- Job: damp an air spring that floats a laboratory platform. The piston's motion pumps air through this part, between a 30 cm³ cup and a 70 cm³ tank.
- Resistance wanted for slow flow: about 115 Pa per cm³/s.
- It sits in an M5 x 0.8 thread through the cup's aluminium floor, which is 8 mm thick. The lowest 1.5 mm of that hole is the duct to the tank and must stay open. No air may pass round the part.
- Above the floor, the piston's flat underside comes down to 3 mm when the air is off.
- The cup's wall and the nearest recesses in its floor begin 10 mm from the hole's axis. The part is fitted from above, with an ordinary tool.
- Clean dry air or nitrogen, filtered to 5 microns, at most 0.7 MPa; 5 to 40 °C.
- Quantity: 1,200 a year.

The resistance sets the bore. A hole of 0.4 mm, 4 mm long, gives 128 x 1.8e-5 x 0.004 / (π x 0.0004⁴) = 1.15e8 Pa·s/m³, or 115 Pa per cm³/s. The damping that follows is still to be tested on a spring.

Resistance goes with the fourth power of the diameter: 0.02 mm oversize loses 18%. So the fine hole must be drilled accurately, and I keep it to ten diameters. The other 4.5 mm of the part is opened to 1.5 mm. Filtered to 5 microns, the air carries nothing near the bore's size.

I turn it from brass bar, which drills cleanly at this size.

- **Shank, 6.5 mm:** it ends level with the duct's roof, so the thread is as long as it can be without blocking the duct.
- **Head, 2 mm high:** 1 mm stays free under the lowered piston. Its 8 mm hexagon takes a socket, which fits inside the 10 mm around the axis.
- **Sealing:** sealant on the thread stops air from bypassing the bore.

The part in OpenSCAD (millimetres):

```openscad
// Orifice. Damps the spring to about a sixth of critical.

$fn = 96;

ORIFICE_L = 4;
JET_D = 0.4;
JET_BORE = 1.5;
JET_HEX = 8;
JET_THREAD = 6.5;
JET_HEAD = 2;
JET = [
    [2, -JET_THREAD], [2.5, 0.5 - JET_THREAD], [2.5, -1.4], [1.9, -1.4],
    [1.9, 0], [4.7, 0], [4.7, JET_HEAD - 0.4], [4, JET_HEAD]
];  // M5
eps = 0.01;

module half_section(outline) {
    polygon(concat(
        [[0, outline[0][1]]],
        outline,
        [[0, outline[len(outline) - 1][1]]]
    ));
}

module hexagon(across_flats) {
    circle(r = across_flats / 2 / cos(30), $fn = 6);
}

module hexagon_bar(across_flats) {
    linear_extrude(height = 100, center = true)
        hexagon(across_flats);
}

difference() {
    intersection() {
        rotate_extrude() half_section(JET);
        hexagon_bar(JET_HEX);
    }
    translate([0, 0, -JET_THREAD - eps])
        cylinder(d = JET_D, h = JET_THREAD + JET_HEAD + 2 * eps);
    translate([0, 0, ORIFICE_L - JET_THREAD])
        cylinder(d = JET_BORE, h = JET_HEAD + JET_THREAD - ORIFICE_L + eps);
}
```
